- Two of these let a forklift pick up a robot arm with its pedestal, 1,080 kg in all.
- Forks: 125 mm wide, 45 mm thick, and longer than the pedestal. The driver needs at least 25 mm free on every side.
- Each lies flat on the pedestal's floor plate, which is 1,000 mm long in the direction of the forks. Its middle is 480 mm from the pedestal's middle plane.
- Across the forks, room runs from 362 mm (edge of a raised plate) to 606 mm (anchor washers), measured from the same plane.
- Load: the forks lift against the inside of the roof, 10.6 kN shared by two.
- Indoors; the forks scrape and knock it.
- 1,000 a year.

The fork with its clearance needs an opening of 175 × 95 mm. Hollow section 200 × 120 × 6 mm gives 188 × 108 mm, so about 31 mm stays free all round, and the outside fits the 244 mm between plate and washers.

The roof decides the wall. Half of 10.6 kN over 980 mm is 5.4 N per mm. If the fork's two edges carry it 31 mm from the side walls, the roof bends with 2.7 × 31 = 84 N mm per mm, or 14 MPa in 6 mm of steel. That leaves plenty for a fork that bears only near one end.

S235 welds to the floor plate without preparation. Sawing to length is the only forming step, and the cut edges are broken by 0.5 mm. At 980 mm the tube stops 10 mm short of the plate at each end, which leaves a ledge for the weld.

The model, in build123d:

```python
"""Fork tube, drawn standing on one end: z runs along the forks, and y points up once it lies on the floor plate.

The origin is the middle of the lower end.
"""

import math
from build123d import *

EDGE = 0.5
HAND_HOLE = 40


def cut_rims(part):
    """The outline and each opening that takes a hand, on the lowest face and on the highest."""
    level = part.faces().filter_by(Plane.XY).sort_by(Axis.Z)
    return [[face.outer_wire(), *(wire for wire in face.inner_wires() if wire.length > math.pi * HAND_HOLE)] for face in (level[0], level[-1])]


def break_edges(part):
    add(part.chamfer(EDGE, None, [edge for rims in cut_rims(part) for rim in rims for edge in rim.edges()]), mode=Mode.REPLACE)


FORK_TUBE = (200, 120, 6, 980)


def hollow_section(width, height, wall_thickness, length):
    with BuildPart() as tube:
        with BuildSketch():
            RectangleRounded(width, height, 2 * wall_thickness)
            RectangleRounded(width - 2 * wall_thickness, height - 2 * wall_thickness, wall_thickness, mode=Mode.SUBTRACT)
        extrude(amount=length)
        break_edges(tube.part)
    return tube.part


result = hollow_section(*FORK_TUBE)
```
